In a stapler, a piston pushes a thin blade that strikes one staple off a strip and drives it home. Design that blade.

Heights count from the nose's lower face. The piston's stem ends at 57 mm when up and at 41.6 mm when down. It has a slit 1.1 mm wide and 14 mm deep, crossed by a 3 mm pin 7 mm above the stem's end. When down, the blade's tip must stop at 0.6 mm.

A channel 11.5 x 1.2 mm guides the blade from height 19 down to the face. The staples are 11.2 mm wide outside and follow one another every 1.15 mm; only the first may be struck. The piston pushes with up to 423 N and is drawn back by a spring. Ten a year, with spares likely.

The length follows from the low position: 41 mm from stem to tip plus 14 mm in the slit makes 55 mm. The blade's top then bears on the slit's end, so the thrust goes in over the full 11 mm width. The pin only draws it back, and a 3.2 mm hole keeps the pin out of the thrust.

A thickness of 1 mm is less than the staple's 1.15 mm, and the blade runs freely in the 1.2 mm channel. But the next staple stands 1.2 - 1.15 = 0.05 mm inside that channel, so a square tip could catch it when the blade lies against the channel's back. Both 11 mm edges of the tip therefore have a chamfer of 0.15 mm, which slides past the next staple and leaves a flat of 0.7 mm to strike the first. The width of 11 mm covers nearly the whole crown.

Up to 38 mm is unguided. Taken as pinned at both ends, that length buckles at about 1,300 N, three times the load. Spring steel keeps the striking edge. Cutting it by laser from hardened strip avoids warping a thin blade in the furnace. The tip's chamfers are ground afterwards.

The model, in CadQuery:

```python
"""Driver blade, lying flat: y = 0 is its striking tip, at height 0.6 when down, and y runs up to the end in the slit."""

import cadquery as cq

SLIT_H = 14
BLADE_PIN_Z = 7
BLADE_W, BLADE_T, BLADE_L = 11, 1, 55
TIP_CHAMFER = 0.15  # on both long edges of the tip, so that it slides past the next staple

result = (
    cq.Workplane("XY")
    .box(BLADE_W, BLADE_L, BLADE_T, centered=(True, False, False))
    .faces("<Y")
    .edges("|X")
    .chamfer(TIP_CHAMFER)
    .faces(">Z")
    .workplane(origin=(0, BLADE_L - SLIT_H + BLADE_PIN_Z, BLADE_T))
    .hole(3.2)
)
```
